- The round base of a medical arm has six countersunk M4 screws in its skin, holding the swivel inside. They must be covered, so that nobody loosens them by mistake and dirt doesn't collect in the heads.
- Base: white painted aluminium, Ø100. Screw centres are 17 mm below its upper edge, every 60° from 0°; each countersink is Ø9.6 at the skin.
- A cover sleeve begins 29 mm below the same edge. A shield stands round part of the base at 58 mm radius, from about -13° to 193°. It is fitted after the band, and two M4 screws hold it.
- The upper edge itself must stay free, since a light shows there.
- It goes on from above once the screws are tight, before the arm is mounted on its column. For service a hex key frees it, and it slides up the column, where 30 mm are free; the arm's shoulder is 102 mm wide and stays on.
- No load beyond knocks; wiped with disinfectant.
- Needed: 150 a year.

A slip-on band does this with the least fuss. It spans 7 to 27 mm below the base's edge, so it overlaps the countersinks by about 5 mm above and below, and leaves 2 mm to the sleeve. The bore is 100.2 mm, to slide over paint, with a lead-in at both ends.

Two M3 set screws hold it. They need thread, which sets the wall at 3.4 mm; a 3 mm long screw then disappears in it. They stand 23 mm below the edge, at 55° and 125°, where they bear on sound skin beside the countersinks.

At Ø107 it stays 4.5 mm inside the shield. That is too little for a hex key, and both set screws lie behind the shield: they are tightened before it goes on, and for service it comes off first. Raised 20 mm, the band then bares all six countersinks. The outer edges have a 1.8 mm radius, to wipe clean and spare gloves. Two milled notches divide the band into cushions and leave 1.4 mm of wall. It is turned from 6061 tube and painted black, with the bore and the threads masked: the 0.1 mm a side in the bore is needed for the base's own paint.

The part in build123d (millimetres):

```python
"""Collar. z points up, and the base's upper edge lies at z = -1."""

from functools import cache
from build123d import *

LEAD = 0.4
CUSHION_GAP = 3.2
BASE_R = 50
COLLAR_TOP = -8
COLLAR_BOTTOM = -28
COLLAR_R = 53.5
COLLAR_ANGLES = (55, 125)
COLLAR_NOTCH = 51.5  # floor of the two notches that part the collar's cushions
DOWN = (Align.CENTER, Align.CENTER, Align.MAX)


def outline(points, plane=Plane.XY):
    """A closed outline. A third number breaks that corner: positive a chamfer, negative a radius."""
    corners = [p[:2] for p in points]
    if sum(a[0] * b[1] - b[0] * a[1] for a, b in zip(corners, corners[1:] + corners[:1])) < 0:
        corners.reverse()
    with BuildSketch(plane) as sketch:
        Polygon(*corners, align=None)
        for u, v, size in (p for p in points if len(p) == 3):
            corner = sketch.vertices().sort_by_distance((u, v, 0))[0]
            chamfer(corner, size) if size > 0 else fillet(corner, -size)
    return sketch.sketch


def turn(points, mode=Mode.ADD):
    """Revolves a profile of (radius, z) about z."""
    revolve(outline(points, Plane.XZ), Axis.Z, mode=mode)


def radial(r, angles, z):
    """Places on a round skin, looking outward."""
    return [Rot(0, 0, a) * Pos(r, 0, z) * Rot(0, 90, 0) for a in angles]


def drill(places, d, depth, point=False):
    with Locations(*places):
        Cylinder(d / 2, depth, align=DOWN, mode=Mode.SUBTRACT)
    if point:
        with Locations(*(p * Pos(0, 0, -depth) for p in places)):
            Cone(0, d / 2, 0.3 * d, align=DOWN, mode=Mode.SUBTRACT)


def cushion_gap(plane, width, depth):
    """Parts two raised cushions, and rounds their ends; the plane's x runs along the band."""
    with BuildSketch(plane) as gap:
        Rectangle(width + CUSHION_GAP, width + 6)
        with GridLocations(2 * width + CUSHION_GAP, 0, 2, 1):
            SlotOverall(2 * width, width, mode=Mode.SUBTRACT)
    return extrude(gap.sketch, depth, mode=Mode.PRIVATE)


@cache
def make_collar():
    with BuildPart() as part:
        turn([(BASE_R + 0.1, COLLAR_TOP, LEAD), (COLLAR_R, COLLAR_TOP, -1.8), (COLLAR_R, COLLAR_BOTTOM, -1.8), (BASE_R + 0.1, COLLAR_BOTTOM, LEAD)])
        for side in (1, -1):
            add(cushion_gap(Plane(origin=(side * COLLAR_NOTCH, 0, (COLLAR_TOP + COLLAR_BOTTOM) / 2), x_dir=(0, 1, 0), z_dir=(side, 0, 0)), COLLAR_TOP - COLLAR_BOTTOM + 1, 4), mode=Mode.SUBTRACT)
        drill(radial(COLLAR_R, COLLAR_ANGLES, COLLAR_BOTTOM + 4), 3, 5)
    return part.part


result = make_collar()
```
